In an electric screw actuator, this piece carries the screw's bearings, joins the motor end to the rod end and holds both on a plate. Lengths count from its motor-side face.

- Two 608 bearings (22 mm outside, 7 mm wide each) sit side by side at the rod end and take 450 N both ways. Behind them on the screw is a locknut, 16 mm across and 10 mm long.
- A coupling, 20 mm across, runs from 6 to 32 mm. A key must reach its clamp screws at 11 and 27 mm, 6 mm off the axis, before the actuator is mounted.
- Square housings, 75 mm outside, meet both ends. Their end plates have M4 screws on a 56 mm square. The one at the rod end has an 18 mm hole and keeps the bearings in.
- The mounting plate lies 37.5 mm from the axis. It has two M5 clearance holes, 56 mm apart, at 19 mm. They must allow some alignment.
- Forty a year.

Coupling, locknut and bearings stand in a row: 32 mm to the coupling's end, 4 mm of air, 10 mm of nut and 14 mm of bearings. That makes the block 60 mm long. It is 75 mm square to run flush with the housings, and is milled from 6061-T6 from both ends.

From the rod end I bore one seat, 22 mm wide and 14 mm deep, so both bearings share an axis. A 4 mm web behind it has an 18 mm hole. It leaves 2 mm to back the outer ring and lets the locknut through. From the motor end a 44 × 60 mm pocket makes room for the coupling.

The foot screws pass through the full height beside the pocket, with at least 2 mm of wall between. Their holes are 6 mm for M5, so the actuator can be lined up. The heads are sunk 12 mm. Two 6 mm key holes open on the mounting side, for tightening the coupling on the bench.

The model, in CadQuery:

```python
"""Thrust block."""

import math
import cadquery as cq

PITCH = {4: 0.7}
DRILL_POINT = 118
LEAD_IN = 0.5
B608 = (8, 22, 7)
ACT = 75
ACT_R = 4
THRUST = 85
THRUST_END = 145
THRUST_L = THRUST_END - THRUST
SPIGOT_HOLES = 56
ACT_SCREW = 28
THRUST_SCREW = 104
COUPLING_Z = 6
COUPLING_L = 26


def point_length(d):
    return d / 2 / math.tan(math.radians(DRILL_POINT / 2))


def tapped(m, depth):
    """Cutter for a blind tapped hole, entered at the origin along z."""
    d = round(m - PITCH[m] + 0.01, 1)
    drilled = depth + 3 * PITCH[m]
    return (
        cq.Workplane("XZ")
        .polyline([
            (0, 0),
            (m / 2, 0),
            (m / 2, depth),
            (d / 2, depth),
            (d / 2, drilled),
            (0, drilled + point_length(d)),
        ])
        .close()
        .revolve(360, (0, 0), (0, 1))
        .val()
    )


COUPLING_ROOM = THRUST_L - 2 * B608[2] - 4

room = cq.Workplane("XY").rect(44, 60).extrude(COUPLING_ROOM).edges("|Z").fillet(10)

part = (
    cq.Workplane("XY")
    .rect(ACT, ACT)
    .extrude(THRUST_L)
    .edges("|Z")
    .fillet(ACT_R)
    .cut(room)
)

# A bored seat, H7, with a lead-in
part = (
    part.copyWorkplane(cq.Workplane("XY", origin=(0, 0, THRUST_L)))
    .pushPoints([(0, 0)])
    .cboreHole(18, B608[1], 2 * B608[2])
    .faces(">Z")
    .edges(cq.selectors.RadiusNthSelector(-1))
    .chamfer(LEAD_IN)
)

# Holes 6 wide for M5 let the actuator be lined up on its mounting plate
part = (
    part.copyWorkplane(cq.Workplane("ZX", origin=(0, ACT / 2, THRUST_SCREW - THRUST)))
    .pushPoints([(0, ACT_SCREW), (0, -ACT_SCREW)])
    .cboreHole(6, 10, 12)
)

# these two let a key reach the coupling's hubs
part = (
    part.copyWorkplane(cq.Workplane("XZ", origin=(0, -ACT / 2, 0)))
    .pushPoints([(6, COUPLING_Z + 5), (6, COUPLING_Z + COUPLING_L - 5)])
    .hole(6, 12)
)

# M4 spigot holes in both ends
tap = tapped(4, 9)
taps = (
    cq.Workplane("XY")
    .rarray(SPIGOT_HOLES, SPIGOT_HOLES, 2, 2)
    .eachpoint(lambda loc: tap.moved(loc))
)
part = part.cut(taps).cut(taps.rotate((0, 0, THRUST_L / 2), (1, 0, THRUST_L / 2), 180))

result = part
```
